In the waist of a palletizing robot this hollow gear takes the torque of a large wheel down to three planet gears of a reducer, while a fixed Ø80 mm cable tube passes through it. Measured upwards from the lower face of the lower bearing, it runs in two 100 × 125 × 13 mm ball bearings at 0 to 13 and 74 to 87 mm; the planets (module 2, 36 teeth, 20°, on a 93 mm radius) lie at 16 to 33 mm, and the wheel, with a Ø102 mm bore and a keyway for an 8 × 7 × 20 mm key, at 51 to 74 mm. It carries up to 272 N·m at 660 rpm in grease, the lower bearing is joined out of sight, and 200 are needed a year.

The planets set the teeth: 93 mm of centre distance at module 2 leaves 57 for this gear. At 272 N·m the three meshes share 272 / 0.057 = 4.8 kN, or 1.6 kN each over 16 mm of face. Small teeth under repeated load call for a hard skin, so I hob them in 16MnCr5 and case-harden them.

A Ø86 mm bore clears the cable tube by 3 mm all round. The body beside the teeth is Ø106 mm, below their 109 mm root, so the hob runs out freely.

The diameters step down towards the top: 106 mm as the wheel's shoulder, 102 mm for its seat, 100 mm for the bearing. The wheel passes over the upper journal, and the bearing then holds it down. Wheel and upper bearing get 0.02 mm of interference. The lower journal is 0.02 mm under size, because that bearing has to slide on unseen. These seats are ground after hardening. The keyway is 4 mm deep and leaves 4 mm of wall.

CAD program (CadQuery, mm):

```python
"""Centre gear. Z points up, and the lower face of the lower bearing lies at z = 86."""

import math
import cadquery as cq


def polar(radius, angle):
    return radius * math.cos(math.radians(angle)), radius * math.sin(math.radians(angle))


LEAD_IN = 0.8  # chamfer of bores, spigots and shaft ends
SLIP = 0.04  # comes off every spigot and pin that is pushed in by hand
SNUG = 0.02  # interference of one ring of each radial bearing; the ring that is joined out of sight slides
BACKLASH = 0.12
CENTRE_BEARING_BORE = 100  # 6820

SUN = (2, 57, 101, 118)  # module, teeth, low, high
WHEEL_LOW = 137
WHEEL_BORE, WHEEL_KEY, WHEEL_KEY_SUNK = 102, (8, 7, 20), 4  # DIN 6885
CENTRE_JOURNALS, WHEEL_SEAT = (CENTRE_BEARING_BORE - SLIP / 2, CENTRE_BEARING_BORE + SNUG), WHEEL_BORE + SNUG
START, TOP = 87, 172
SHOULDER, BORE = 106, 86
KEY_SEAT = cq.Plane(origin=(WHEEL_BORE / 2 - WHEEL_KEY_SUNK, 0, 148.5), xDir=(0, 0, 1), normal=(1, 0, 0))


def toothed(module, teeth, low, high):
    """An involute spur wheel of 20 degrees, a tooth on +X."""
    pitch, pressure = module * teeth / 2, math.radians(20)
    base, root, tip = pitch * math.cos(pressure), pitch - 1.25 * module, pitch + module

    def half(r):
        roll = math.acos(min(base / r, 1))
        return math.degrees((math.pi * module / 2 - BACKLASH) / (2 * pitch) + math.tan(pressure) - pressure - math.tan(roll) + roll)

    radii, step = (root, pitch, tip), 360 / teeth
    outline = cq.Workplane("XY", origin=(0, 0, low)).moveTo(*polar(root, half(root) - step))
    for k in range(teeth):
        up, down = ([polar(r, k * step + way * half(r)) for r in radii] for way in (-1, 1))
        outline = (
            outline.lineTo(*up[0])
            .threePointArc(up[1], up[2])
            .lineTo(*down[2])
            .threePointArc(down[1], down[0])
        )
    return outline.close().extrude(high - low)


lower, upper = (d / 2 for d in CENTRE_JOURNALS)

shaft = (
    cq.Workplane("XZ")
    .polyline([
        (0, START),
        (lower - LEAD_IN, START),
        (lower, START + LEAD_IN),
        (lower, 99),
        (SHOULDER / 2, 99),
        (SHOULDER / 2, WHEEL_LOW),
        (WHEEL_SEAT / 2, WHEEL_LOW),
        (WHEEL_SEAT / 2, 160),
        (upper, 160),
        (upper, TOP - LEAD_IN),
        (upper - LEAD_IN, TOP),
        (0, TOP),
    ])
    .close()
    .revolve(360, (0, 0, 0), (0, 1, 0))
)

bore = cq.Workplane("XY", origin=(0, 0, START)).circle(BORE / 2).extrude(TOP - START)

wide, high, long = WHEEL_KEY
key = cq.Workplane(KEY_SEAT).slot2D(long, wide).extrude(high)

result = (
    shaft.union(toothed(*SUN))
    .cut(bore)
    .faces("<Z or >Z")
    .edges(cq.selectors.RadiusNthSelector(0))
    .chamfer(LEAD_IN)
    .cut(key)
)
```
